A robot's shoulder motor and cable couplings need a removable cover. It is seen and touched daily and gets coolant splashes and knocks, but carries no working load.

Datum: the motor axis on the housing's machined rim; x to the rear, z up, height outward from the rim; mm.

- Rim outline: R65 about the axis and R29 about (36, -69), joined by a straight run behind and by a hollow of R55 about (-36, -115) in front.
- Four M4 threads at radius 58.5, at 0°, 67°, 180° and 247°.
- A soft gasket lies on the rim and is 1 mm thick when closed.
- Cables and their ties, running from the axis into the lobe, stand up to 36 above the rim.
- The screws must stay tight for years, and their heads must not stand out.
- 200 a year.

With no load to carry, the cover can be plastic. ABS moulds well in this deep shape and takes paint. The wall is 3 mm, and 2.5 mm round the screws' recesses.

The cup is 42 mm deep. Its roof inside is then 39 mm above its foot and 40 mm above the rim, which leaves 4 mm over the cable ties. The side rises 20 mm with 0.5 mm of draft so that it leaves the mould, then slopes in by a further 17.5 mm to the face.

Each screw sits at the bottom of a recess that is open toward the edge, so the mould needs no slide and a key has a straight way in. The foot there is 4 mm thick. ABS creeps under a screw head, so each hole is 5.92 mm, a press fit for a 6 mm steel sleeve. The sleeve is 5 mm long: the foot plus the closed gasket. It carries the clamping force and also sets how far the gasket is squeezed.

The part in CadQuery (millimetres):

```python
"""Shoulder cover. The origin is on the motor axis, x to the rear, y up (the brief's z) and z outward; z = 0 on the closed gasket, 1 mm above the rim."""

import math
import cadquery as cq

DRAFT = math.tan(math.radians(1.2))
COVER_WALL = 3
LIMITER = 6  # the steel sleeves that carry the screws' load through the moulded covers
HUB_R = 65
CUP_SIDE, CUP_DEPTH, CUP_BEVEL, CUP_FOOT = 20, 42, 18, 4
CUP_SCREW_R, NOTCH_R = 58.5, 5.5
SHOULDER_LOBE = (36, -69, 29)
SHOULDER_HOLLOW = (-36, -115, -55)
SHOULDER_SCREWS = (0, 67, 180, 247)
SHOULDER_PEAR = [(0, 0, HUB_R), SHOULDER_HOLLOW, SHOULDER_LOBE]


def polar(r, angle):
    return r * math.cos(math.radians(angle)), r * math.sin(math.radians(angle))


def tangents(circles, inset=0):
    """The straight runs of a band laid anticlockwise round circles (x, y, r); a negative r is a hollow."""
    runs = []
    for (ax, ay, ar), (bx, by, br) in zip(circles, [*circles[1:], circles[0]]):
        normal = math.degrees(math.atan2(by - ay, bx - ax) - math.acos((ar - br) / math.hypot(bx - ax, by - ay)))
        (adx, ady), (bdx, bdy) = polar(ar - inset, normal), polar(br - inset, normal)
        runs.append(((ax + adx, ay + ady), (bx + bdx, by + bdy)))
    return runs


def outline(circles, z, inset=0):
    """The wire round that band, at height z."""
    runs = tangents(circles, inset)
    wire = cq.Workplane("XY", origin=(0, 0, z)).moveTo(*runs[0][0])
    for (_, b), (c, _) in zip(runs, [*runs[1:], runs[0]]):
        wire = wire.lineTo(*b).tangentArcPoint(c, relative=False)
    return wire.wire().val()


def creases(body, above):
    """The sharp edges of a body whose middles lie above that height."""
    shape = body.val()

    def sharp(edge):
        middle = edge.positionAt(0.5)
        if middle.z <= above:
            return False
        faces = edge.ancestors(shape, "Face").Faces()
        if len(faces) < 2:
            return False
        return faces[0].normalAt(middle).getAngle(faces[1].normalAt(middle)) > math.radians(10)

    return body.newObject([edge for edge in shape.Edges() if sharp(edge)])


def pad(circles, *levels):
    """The outline carried through levels (height, inset)."""
    return cq.Workplane(obj=cq.Solid.makeLoft([outline(circles, z, inset) for z, inset in levels], True))


SHOULDER_COVER_SCREWS = [polar(CUP_SCREW_R, angle) for angle in SHOULDER_SCREWS]


def notch(point, r, start, end):
    """A screw's recess, open toward the cover's edge."""
    (x, y), reach = point, 12 / math.hypot(*point)
    return pad([(x, y, r), (x + x * reach, y + y * reach, r + 3)], (start, 0), (end, DRAFT * (start - end)))


def cup_levels(wall):
    return (-bool(wall), wall), (CUP_SIDE - wall / 3, wall + 0.5), (CUP_DEPTH - wall, CUP_BEVEL + wall / 2)


def shoulder_cup(wall):
    """The bevelled cup over the motor; with a wall, the room in it."""
    cup = pad(SHOULDER_PEAR, *cup_levels(wall)).faces(">Z").edges().fillet(3)
    for point in SHOULDER_COVER_SCREWS:
        cup = cup.cut(notch(point, NOTCH_R + 0.8 * wall, -2 if wall else CUP_FOOT, CUP_DEPTH + 1))
    cup = creases(cup, 0.5).fillet(1)
    if not wall:
        limiter_holes = (
            cq.Workplane("XY")
            .pushPoints(SHOULDER_COVER_SCREWS)
            .circle((LIMITER - 0.08) / 2)
            .extrude(CUP_FOOT + 0.6)
        )
        cup = cup.cut(limiter_holes)
    return cup


result = shoulder_cup(0).cut(shoulder_cup(COVER_WALL))
```
